- Backs the slot between a control cabinet's fixed front panel and its door, and gives the door's lock something to pull against.
- Datum: the panel's upright edge, the door side positive. Panel and door are 2 mm sheet with their backs in one plane; the door starts at +3 mm.
- The lock's cam slides in behind the panel, from +4.5 to −13.5 mm. It is cranked to grip 4 mm of metal in all.
- The lock's nut on the door reaches back to +15 mm.
- A foam gasket leaves 489 mm free in height.
- Load: the pull that squeezes the door's foam from 3 to 2 mm.
- Indoors, dusty. 60 a year.

The cam's grip settles the thickness: 4 mm in all, less the 2 mm panel, leaves 2 mm. So the part is a flat strip of 2 mm DC01, the same sheet as the cabinet, laser-cut and welded behind the panel.

It is 40 mm wide. Of that, 28.5 mm lies behind the panel, where the cam bears on two sheets and cannot bend a free edge. The other 11.5 mm crosses the 3 mm slot and gives the door a rest 8.5 mm wide. It still clears the lock's nut by nearly 4 mm.

At 485 mm long it ends 2 mm short of the gasket at top and bottom. It is powder-coated with the panel.

The part in CadQuery (millimetres):

```python
"""Door stop. The panel's upright edge, the brief's datum, lies at y = -6.5, with the door toward +y; x = 0 is the panel's back, z = 0 its foot."""

import cadquery as cq

cabinet_h = 545
cabinet_t = 2

cab_top = cabinet_h
door_split = -5


def make_door_stop():
    # behind the switch panel's edge; the lock's cam bears on it
    return (
        cq.Workplane("XY", origin=(-cabinet_t, door_split - 30, 30))
        .box(cabinet_t, 30 + 10, cab_top - 30 - 30, centered=False)
        .edges("|X")
        .fillet(3)
    )


result = make_door_stop()
```
